A tall sliding door of a machine enclosure is folded from 2.66 sheet, too thin to stand on its two roller carriages. A rail inside its lower edge has to spread their load. 16 a year.

Datum: middle of the door's length, outer face.
- The rail lies on the door's lower flange, which is 130 deep, and is welded between side flanges 1,820.7 apart. The fold at the outer face has an inside radius of 8.
- The carriages sit under the flange, 740 to each side of the middle and 65 in. Each takes two M10 hexagon screws from above, 35 to each side of its own middle.
- Each carriage bears 1.7 kN.
- A lock bolt of 12 rises into the door at 891 from the middle, 65 in. From above, a push rod of 12 comes down on it to free anyone shut inside.
- The lock is at the left end of one door and the right end of the other; one rail must fit both.

The rail has to take carriage screws, a lock bolt and a push rod, and be stiff between them. A closed box does this: mild steel 101.6 × 50.8 × 4.76, sawn to 1,820.7 so that it fits between the side flanges, drilled, and painted after welding.

Its width gives the carriages a broad seat and still leaves 8 to the outer sheet, clear of the fold. If the whole door hung on the rail's ends, 170 beyond the carriages, the drilled section would see 1,700 × 170 / 17,000 mm³ = 17 MPa.

Each carriage screw has an 11 hole in the lower wall and a 25 hole above it. Head and socket pass through the upper hole, and the head clamps on the lower wall alone, so the box is not squeezed.

For the lock, holes of 14 diameter go through both walls: the bolt enters from below, the rod from above. They are drilled 19 from each end, so the rail suits either door.

The part in FreeCAD (millimetres):

```python
"""Door bottom rail. Welded between the leaf's side flanges, it takes the carriages and the lock's bolt.

The origin is the middle of the section at one end of the rail; z runs along it, x toward the door's outer face, y down.
"""

import FreeCAD as App
import Part
from FreeCAD import Vector

LENGTH = 7200
DOOR_STROKE = 1630
SHEET = 2.66
PLATE = 4.76
TUBE = 50.8
BEAM_W = 101.6
CLEAR = {4: 4.5, 5: 5.5, 6: 6.6, 8: 9, 10: 11, 12: 13.5, 14: 15.5, 16: 17.5, 20: 22, 24: 26, 30: 33}
PANEL_BEND = 8
DOOR_L = 1826
DOOR_Y = 1056
DOOR_D = 130
CARRIAGE_Y = 740
GUARD_LOCK_Y = 23
LOCK_BOLT = 12
PY = Vector(0, 1, 0)
SIDES = (-1, 1)


def rounded_box(width, height, length, radius):
    """A box along z, centred on the axis, with its long edges rounded."""
    box = Part.makeBox(width, height, length, Vector(-width / 2, -height / 2, 0))
    corners = [e for e in box.Edges if abs(e.CenterOfMass.z - length / 2) < 1e-4
               and e.BoundBox.ZLength > length / 2]
    return box.makeFillet(radius, corners)


def box_tube(width, height, length, wall=PLATE):
    outside = rounded_box(width, height, length, 1.5 * wall)
    inside = rounded_box(width - 2 * wall, height - 2 * wall, length, 0.5 * wall)
    return outside.cut(inside)


def drill(d, x, z, side):
    """A drill through one wall, from the middle of the tube out along y to the given side."""
    return Part.makeCylinder(d / 2, TUBE, Vector(x, 0, z), PY * side)


width = BEAM_W
height = TUBE
length = DOOR_L - 2 * SHEET
wall = PLATE

# The carriages and the lock's bolt stand in the middle of the door's depth
hole_x = SHEET + PANEL_BEND + BEAM_W / 2 - DOOR_D / 2
carriage_screws = [length / 2 + s * CARRIAGE_Y + t * 35 for s in SIDES for t in SIDES]
lock_holes = [length / 2 - s * (LENGTH / 2 - GUARD_LOCK_Y - DOOR_Y - DOOR_STROKE) for s in SIDES]  # at each door's leading edge

# The rail's underside is at +y, its top at -y
holes = []
for z in carriage_screws:
    holes += [drill(CLEAR[10], hole_x, z, 1), drill(25, hole_x, z, -1)]
for z in lock_holes:
    holes += [drill(LOCK_BOLT + 2, hole_x, z, side) for side in SIDES]

tube = box_tube(width, height, length, wall)

result = tube.cut(holes)
Part.show(result)
```
